- Makes two levers, one at each end of a machine, lift a pair of long rollers together.
- Datum: centre of the left bearing. The right bearing is at 1,827 mm; both have 25 mm bores and extend 17 mm to the left of centre.
- Levers: 15 mm thick, 25 mm bores, centred at 29.5 and 1,866.5 mm. Each hub has an 8 mm cross hole, and the two holes must be parallel.
- Each lever has its own air cylinder. If one loses its air, up to 70 N m passes along the shaft.
- Each lever loads the shaft with up to 1.35 kN.
- It turns 12 degrees at each belt change, in dusty indoor air.
- 30 a year.

Bearings and levers all have 25 mm bores, so a plain bar serves, with no steps to turn. I take C45 bright bar, ground to 24.94 mm. Hard chrome of 0.03 mm a side brings it to size and keeps rust off.

The right lever overhangs its bearing by 39.5 mm. There 1.35 kN gives 53 N m and 35 N/mm². Torsion from 70 N m adds 23 N/mm² in shear, or about 33 N/mm² at the cross holes.

Stiffness is the weak side. With one cylinder dead the shaft twists by up to 2.4 degrees between the levers, so the rollers rise askew. I accept that for a fault.

Two cross holes of 7.98 mm grip 8 mm dowels. They are drilled and reamed in one jig, which keeps them parallel, before grinding removes their burrs. They are plugged for the chroming, which would otherwise narrow their mouths to about 7.92 mm. The bar is 1,900 mm long and ends 3 mm past the left bearing and 6 mm past the right lever.

CAD program (CadQuery, mm):

```python
"""Nip shaft. x = 0 is its left end, 20 mm left of the left bearing's centre."""

import cadquery as cq

TIGHT, DOWEL_D = 0.02, 8  # interference of bearing seats and dowel holes
SHAFT_D, SHAFT_X = 25, (465, 2365)
SHAFT_GROUND = SHAFT_D - 0.06
LEVER_T = 15
LEVER_X = (507, 2344)
LEVER_PINS = [(x + LEVER_T / 2 - SHAFT_X[0], 0) for x in LEVER_X]

shaft = cq.Workplane("YZ").circle(SHAFT_GROUND / 2).extrude(SHAFT_X[1] - SHAFT_X[0])
pin_holes = (
    cq.Workplane("XY")
    .pushPoints(LEVER_PINS)
    .circle((DOWEL_D - TIGHT) / 2)
    .extrude(SHAFT_D, both=True)
)

result = shaft.cut(pin_holes)
```
